A pipe robot braces itself by swinging up a flat lever with a roller at its end. This plate is the lever's back. Datum: the pivot axis with the lever folded; x rearward, heights upward.

- Two arms, each 8 mm thick, centred 31.5 mm off the middle. Their tops are at height 12, reach x 154 and have M4 threads at x 49 and 99.
- Robot's deck: height 15.5, between the arms. Behind the arms, from x 158, a ledge on each side of the deck stands at height 11.5. Folded, the plate should not rise above the robot's top at height 20.
- Roller: 33 mm across, 10 mm wide, centre at x 196, height 39.
- Its fork stands on the plate from x 165 to 200, 28 mm wide. Screws: M4 from above at x 170, ±8.5; M4 from below at x 192, ±10.
- Roller force at peak: 530 N with the lever raised 38 degrees, 1.1 kN at 60.
- Wet and gritty. Sixty a year.

Between deck and roof there are only 4.5 mm, so the plate is 4 mm thick in the middle and clears the deck by 0.5 mm. Its edges drop by 4 mm onto the arms, and slope off on top.

The worst bending comes at 38 degrees, where the arms end: about 11 N m. The 54 mm wide middle alone has a section modulus of 144 mm³, so it sees 76 MPa. At 60 degrees the force runs mostly along the plate and bends it less. Stainless 303, milled from plate and passivated, takes this and the wet.

A slot 10.4 mm wide runs under the roller to the rear end. The fork's front screws thread into the plate, and its rear ones are countersunk from below, so nothing touches the deck. The arm screws' heads are sunk from the top and leave 3 mm under them. Behind the fork the plate ends in two sloping tongues with rounded corners.

The part in FreeCAD (millimetres):

```python
"""Lever plate. The pivot axis, the brief's datum, lies at x = 132, z = 31 here."""

import FreeCAD as App
import Part
from FreeCAD import Vector
from math import sin, tan

NEAR, FAR = -1, 1
SIDES = (NEAR, FAR)
CLEAR = {2: 2.4, 2.5: 2.9, 3: 3.4, 4: 4.5, 5: 5.5, 6: 6.6, 8: 9}
COUNTERBORE = {3: 6.5, 4: 8, 5: 9.5, 6: 11}
HALF_H = 51
DECK_Z = 46.5
LEDGE_Y = 26
LEVER_ARM_Y = 27.5
LEVER_ARM_T = 8
LEVER_X, LEVER_UNDER, LEVER_SCREW_X, LEVER_SCREW_Y = (160, 332), 43, (181, 231), 31.5
TONGUE_END, TONGUE_TIP, TONGUE_R = 349, 48, 10
ROLLER_SCREWS = (302, 8.5)
ROLLER_SLOT = (307, 10.4)
UNDER_SCREWS = (324, 10)
LEVER_SCREW_SEAT = LEVER_UNDER + 3
EDGE_GAP = 0.001  # keeps the counterbores from touching the plate's long edges at a point


def polygon(points):
    return Part.Face(Part.makePolygon(points + points[:1]))


def outline(*corners):
    """A closed outline; a corner is (u, v) or (u, v, radius)."""
    points = [Vector(c[0], c[1], 0) for c in corners]
    bends = []
    for k, corner in enumerate(corners):
        here = points[k]
        if len(corner) > 2:
            radius = corner[2]
            before = (points[k - 1] - here).normalize()
            after = (points[(k + 1) % len(points)] - here).normalize()
            half = before.getAngle(after) / 2
            reach = radius / tan(half)
            middle = here + (before + after).normalize() * (radius / sin(half) - radius)
            bends.append([here + before * reach, middle, here + after * reach])
        else:
            bends.append([here])
    edges = []
    for k, bend in enumerate(bends):
        edges.append(Part.LineSegment(bends[k - 1][-1], bend[0]).toShape())
        if len(bend) > 1:
            edges.append(Part.Arc(*bend).toShape())
    return Part.Face(Part.Wire(edges))


def slot(start, end, width, z):
    """A slot along x, round at its start and open at its end."""
    r = width / 2
    a, b = Vector(end, -r, z), Vector(start + r, -r, z)
    c, d = Vector(start + r, r, z), Vector(end, r, z)
    return Part.Face(Part.Wire([
        Part.LineSegment(a, b).toShape(),
        Part.Arc(b, Vector(start, 0, z), c).toShape(),
        Part.LineSegment(c, d).toShape(),
        Part.LineSegment(d, a).toShape(),
    ]))


def countersink(x, y, z, d, depth):
    """A countersunk hole that goes up from its mouth."""
    lead = (2.24 * d - CLEAR[d]) / 2
    r = CLEAR[d] / 2
    head = Part.makeCone(r + lead, r, lead, Vector(x, y, z))
    return head.fuse(Part.makeCylinder(r, depth - lead, Vector(x, y, z + lead)))


def counterbore(x, y, d, bottom, seat, top):
    shank = Part.makeCylinder(CLEAR[d] / 2, seat - bottom, Vector(x, y, bottom))
    return shank.fuse(Part.makeCylinder(COUNTERBORE[d] / 2 - EDGE_GAP, top - seat, Vector(x, y, seat)))


def make_lever_plate():
    """It ends in two sloping tongues, one on each side of the roller."""
    (front, rear), (start, gap), edge, under = LEVER_X, ROLLER_SLOT, LEVER_ARM_Y + LEVER_ARM_T, DECK_Z + 0.5
    side = [(LEDGE_Y + 1, under), (LEDGE_Y + 1, LEVER_UNDER), (edge, LEVER_UNDER), (edge, LEVER_UNDER + 3), (LEDGE_Y + 1, HALF_H)]
    side += [(-y, z) for y, z in side[::-1]]
    plan = [(front, edge), (rear - edge + LEDGE_Y, edge, 8), (rear, LEDGE_Y, 7.5), (TONGUE_END, LEDGE_Y, TONGUE_R), (TONGUE_END, gap / 2, TONGUE_R), (rear, gap / 2)]
    plan += [(x, -y, *rest) for x, y, *rest in plan[::-1]]

    plate = polygon([Vector(front, y, z) for y, z in side]).extrude(Vector(TONGUE_END - front, 0, 0))
    plate = plate.common(outline(*plan).extrude(Vector(0, 0, 60))).removeSplitter()
    plate = plate.cut(slot(start, rear, gap, LEVER_UNDER).extrude(Vector(0, 0, HALF_H - LEVER_UNDER))).removeSplitter()
    slope = [(rear, HALF_H), (TONGUE_END, TONGUE_TIP), (TONGUE_END, HALF_H)]
    plate = plate.cut(polygon([Vector(x, -edge, z) for x, z in slope]).extrude(Vector(0, 2 * edge, 0)))

    holes = [countersink(UNDER_SCREWS[0], way * UNDER_SCREWS[1], under, 4, HALF_H - under) for way in SIDES]
    holes += [counterbore(x, way * LEVER_SCREW_Y, 4, LEVER_UNDER, LEVER_SCREW_SEAT, HALF_H) for x in LEVER_SCREW_X for way in SIDES]
    holes += [Part.makeCylinder(2, 5, Vector(ROLLER_SCREWS[0], way * ROLLER_SCREWS[1], HALF_H - 5)) for way in SIDES]
    return plate.cut(holes).removeSplitter()


result = make_lever_plate()
Part.show(result)
```
